The front of a 61 mm fan wheel that turns at 20,000 rpm has to be closed, so that air enters only at the middle and can't slip back over the blades. Heights count from the wheel's back plate: nine blades, 1.2 mm thick, end at 5.8 mm and curve through radius 14 at 0°, 21.55 at −33° and 29.1 at −55° (counted anticlockwise, seen from the back plate's side), and the housing's wall lies between 7.5 and 9.5 mm, with a round opening of 27.6 mm for the inlet. The wheel must draw through a bore of 24 mm and may wander by 0.2 mm sideways; the need is 100,000 a year.

The leak to fight is air that runs from the wheel's rim back to its inlet. So the shroud is a flat ring 1.5 mm thick with a lip round its 24 mm bore. The lip reaches 9 mm from the back plate, into the housing's opening, and leaves a gap of 0.57 to 0.6 mm all round. That is narrow enough to hold back most of the air and wide enough for the wheel's sideways play.

The ring's outer face stays 0.8 mm from the housing's wall. Its inner face has nine grooves, 0.6 mm deep, on the blades' curve. The blades' tips are welded into them, which also centres the shroud. Grooves as wide as the 1.2 mm blades would leave the weld nothing to melt. So each is 0.8 mm wide, and its tip shears 0.2 mm a side on the way down. Only the first 0.2 mm of depth is wider, 1.4 mm, so that all nine tips find their way in with 0.1 mm a side. The melt that this lead-in can't hold sets as a small bead beside the blade.

It is moulded in glass-filled nylon, stiff at this speed, and fed at three points on the lip. The plastic then flows evenly outward and the ring starts life close to balance.

The model, in build123d:

```python
"""Impeller shroud. The wheel's back plate lies at z = 45 and z falls toward the inlet, so a height h from the back plate is z = 45 - h."""

import math
from build123d import *

DRAFT = 0.6
SPLIT_Z = 35.5  # the far face of the housing's wall, 9.5 from the back plate
INLET_D = 24
IMPELLER_D, BLADES, BLADE_T, BLADE_SWEEP, IMPELLER_T = 61, 9, 1.2, 55, 1.5
SHROUD_Z = 38.3
BLADE_SEAT = 0.6
SHEAR = 0.2  # what the weld melts on each side of a blade's tip
LEAD_IN, LEAD_IN_PLAY = 0.2, 0.1  # depth, and room on each side of the tip
CUT = Mode.SUBTRACT


def polar(r, degrees):
    return r * math.cos(math.radians(degrees)), r * math.sin(math.radians(degrees))


def turned(profile, mode=Mode.ADD):
    """Revolves a profile of (radius, z) corners about Z; a third number rounds its corner."""
    section = Face(Wire.make_polygon([(r, 0, z) for r, z, *_ in profile]))
    for r, z, radius in (corner for corner in profile if len(corner) == 3):
        section = section.fillet_2d(radius, [section.vertices().sort_by_distance((r, 0, z))[0]])
    add(Solid.revolve(section, 360, Axis.Z), mode=mode)


def prism(outline, z0, z1, draft=DRAFT, mode=Mode.ADD):
    """Extrudes an outline from z0 to z1; it narrows toward z1 by the draft."""
    way = Vector(0, 0, z1 - z0)
    solid = Solid.extrude(outline.face().moved(Pos(0, 0, z0)), way)
    if draft:
        sides = [f for f in solid.faces() if abs(f.normal_at().Z) < 0.5]
        solid = solid.draft(sides, Plane((0, 0, z0), z_dir=way), draft)
    add(solid, mode=mode)


def blade_plan(thickness):
    """One backward-curved blade."""
    r0, r1 = INLET_D / 2 + 2, IMPELLER_D / 2 - 1.4
    with BuildSketch() as plan:
        with BuildLine(mode=Mode.PRIVATE) as line:
            ThreePointArc(polar(r0, 0), polar((r0 + r1) / 2, -0.6 * BLADE_SWEEP), polar(r1, -BLADE_SWEEP))
        SlotArc(line.edge(), thickness)
    return plan.sketch


r, top = INLET_D / 2, SHROUD_Z + IMPELLER_T
with BuildPart() as shroud:
    turned([(r, SPLIT_Z + 0.5), (r + 1.2, SPLIT_Z + 0.5), (r + 1.25, SHROUD_Z), (IMPELLER_D / 2, SHROUD_Z), (IMPELLER_D / 2, top), (r + 0.8, top), (r + 0.05, top - 0.8)])
    with PolarLocations(0, BLADES):  # the blades' tips shear into these grooves, which centres the shroud; drawn as moulded
        prism(blade_plan(BLADE_T + 2 * LEAD_IN_PLAY), top, top - LEAD_IN, 0, CUT)
        prism(blade_plan(BLADE_T - 2 * SHEAR), top, top - BLADE_SEAT, 0, CUT)

result = shroud.part
```
